Design the coupling between a mower's blade motor and its plastic blade disc. 30,000 a year; 3,350 rpm in both directions, 0.26 N m at peak when driving and up to 0.8 N m when a stop shorts the motor's windings, in wet grass.

Heights count up from the disc's underside. The disc is 3 mm thick, with a 16.2 mm centre hole and three 4.4 mm holes on a 14.5 mm radius, for M4 screws from below. The motor's spindle comes down from above: 8 mm, ending at height 0.8, with an M4 thread in its end and a shoulder at 14.8. A key 2 mm wide stands 0.8 mm proud of it from 2.8 to 12.8. A screw with a 12 mm washer will pull your part up against the shoulder. A fixed seal housing hangs down to 15.8 around the spindle. The blades reach out to 100 mm, so the disc must run true.

At a 100 mm blade radius any tilt of the seat shows at the tips. So bore, spigot and disc seat are turned in one chucking, from 6061-T6 bar.

The spigot, 16 mm across and 3 mm high, centres the disc. Above it a flange of 40 mm lies on the disc. It is 5 mm thick, for five millimetres of M4 thread, and leaves 3.5 mm of metal outside the holes. A boss of 18 mm carries on up to 14.8 mm, where the spindle's shoulder stops it, 1 mm below the seal housing. The bore sits on the spindle over 14 mm, which steadies the disc.

A broached keyway, 2 mm wide and 1 mm deep, takes the torque in both directions: 0.26 N m at 4 mm is 65 N, or 8 MPa on the key's side. Braking, at 0.8 N m, makes that 200 N and 25 MPa, still far below the yield of 6061-T6. The screw underneath then only has to hold the hub up.

The part in CadQuery (millimetres):

```python
"""Disc hub. Keyed to the spindle by a 2 x 2 key (DIN 6885). The disc's underside, height 0 in the brief, is at z = 61.2 (DISC_Z)."""

import math
import cadquery as cq


def polar(radius, degrees):
    return radius * math.cos(math.radians(degrees)), radius * math.sin(math.radians(degrees))


WALL = 3
DISC_Z = 61.2
HUB_D, HUB_TOP, HUB_FLANGE_D, HUB_FLANGE_T, HUB_SPIGOT, SPINDLE_D = 18, 76, 40, 5, 16, 8
HUB_SCREWS, KEY_W, KEYWAY_DEPTH = [polar(14.5, 60 + 120 * k) for k in range(3)], 2, 1


def section(corners):
    """The half section (radius, z) of a round piece."""
    return cq.Workplane("XZ").polyline(corners).close()


face = DISC_Z + WALL
hub = section([(SPINDLE_D / 2, DISC_Z), (HUB_SPIGOT / 2 - 0.4, DISC_Z), (HUB_SPIGOT / 2, DISC_Z + 0.4), (HUB_SPIGOT / 2, face), (HUB_FLANGE_D / 2, face),
    (HUB_FLANGE_D / 2, face + HUB_FLANGE_T), (HUB_D / 2, face + HUB_FLANGE_T), (HUB_D / 2, HUB_TOP), (SPINDLE_D / 2, HUB_TOP)]).revolve(360, (0, 0, 0), (0, 1, 0))
keyway = (
    cq.Workplane("XY", origin=(0, 0, DISC_Z))
    .box(SPINDLE_D / 2 + KEYWAY_DEPTH, KEY_W, HUB_TOP - DISC_Z, centered=(False, True, False))
)
screws = cq.Workplane("XY", origin=(0, 0, face)).pushPoints(HUB_SCREWS).circle(4 / 2).extrude(HUB_FLANGE_T)

result = hub.cut(keyway).cut(screws)
```
